- Job: gives the end of a frame cross tube a thread, so that a bolt can pull the tube against a cast frame side.
- Tube: mild steel, 35 mm outside, 31 mm bore. Its own end face must bear on the casting.
- Bolt: M8 x 30 on the tube's axis, with a 1.6 mm washer. It passes through 7 mm of casting before it reaches the tube's end.
- Load: about 15 kN of bolt tension, held for life under engine vibration.
- Six to a machine, 4,800 a year.
- Outdoors and wet; the tube is painted afterwards.

The bolt reaches 30 − 1.6 − 7 = 21.4 mm into the tube. The plug can therefore sit 3 mm inside the mouth and still be threaded right through its 15 mm length, nearly two bolt diameters. Sunk like this, it leaves the tube's end free to bear on the casting and makes a corner for the weld.

It is mild steel, to weld to the tube, and is turned from 32 mm bar. The outside is 30.7 mm, so it slides into the 31 mm bore without pressing. A 3 mm fillet round it has a throat area of about 2.1 x π x 30.7 = 203 mm², so 15 kN gives 74 MPa. Both ends have a 1 mm chamfer, so it goes in either way round.

The model, in FreeCAD:

```python
"""Tube plug."""

import FreeCAD as App
import Part
from FreeCAD import Vector

CROSS_D = 35
CROSS_WALL = 2
PLUG_L = 15

r = CROSS_D / 2 - CROSS_WALL - 0.15

plug = Part.makeCylinder(r, PLUG_L)
rims = [e for e in plug.Edges if isinstance(e.Curve, Part.Circle)]
plug = plug.makeChamfer(1, rims)

bore = Part.makeCylinder(4, PLUG_L + 2, Vector(0, 0, -1))

result = plug.cut(bore)
Part.show(result)
```
